An underwater vehicle's 4K camera looks out through an opening 40 mm across in a flat aluminium plate, and this part closes that opening at 300 m, or 30 bar. It lies in a seat 62.2 mm across and 1 mm deep, on an O-ring of 2 mm cord at 52 mm mean diameter. A screwed ring holds it down: the ring's recess is 62.2 mm across, its shoulder lies 5 mm above the seat's floor, and its bore is 55 mm. The lens, 34 mm across, ends 0.5 mm behind the seat's floor. We need 20 a year for use in sea water.

The part has to be clear, flat and stiff enough for 3 MPa. I turn it from cast acrylic rod, face both sides and polish it.

The ring leaves 5 mm for the rim, so the flange is 62 mm across and 5 mm thick. A pane of that thickness throughout would be overloaded: across the opening's 20 mm radius it would see 1.26 × 3 × 20² / 5² = 60 MPa, and acrylic breaks near 70 even under a short load. The middle therefore rises through the ring as a boss 54 mm across, to a total of 13 mm. The same working then gives 9 MPa.

The boss clears the ring's bore by 0.5 mm all round. Its outer edge is broken by 0.5 mm, since it stands proud of the ring and can be knocked. The back is one plain face, which serves as both sealing face and optical face.

The model, in build123d:

```python
"""Flat window."""

from build123d import *

BREAK = 0.5
DOME_R = 27
FLANGE_D = 62
FLANGE_T = 5
WINDOW_T = 13


def outline(points, plane=Plane.XY):
    """A sketch through the points (u, v) or (u, v, corner radius)."""
    if sum(a[0] * b[1] - b[0] * a[1] for a, b in zip(points, [*points[1:], points[0]])) < 0:
        points = points[::-1]
    with BuildSketch(plane) as sketch:
        Polygon(*[p[:2] for p in points], align=None)
        for p in points:
            if len(p) > 2:
                fillet(sketch.vertices().sort_by_distance((p[0], p[1], 0))[0], p[2])
    return sketch.sketch


def section(points):
    """The half section (radius, z) of a round piece."""
    return outline(points, Plane.XZ)


boss = DOME_R
with BuildPart() as window:
    revolve(section([(0, 0), (FLANGE_D / 2, 0), (FLANGE_D / 2, FLANGE_T), (boss, FLANGE_T), (boss, WINDOW_T - BREAK), (boss - BREAK, WINDOW_T), (0, WINDOW_T)]), Axis.Z)

result = window.part
```
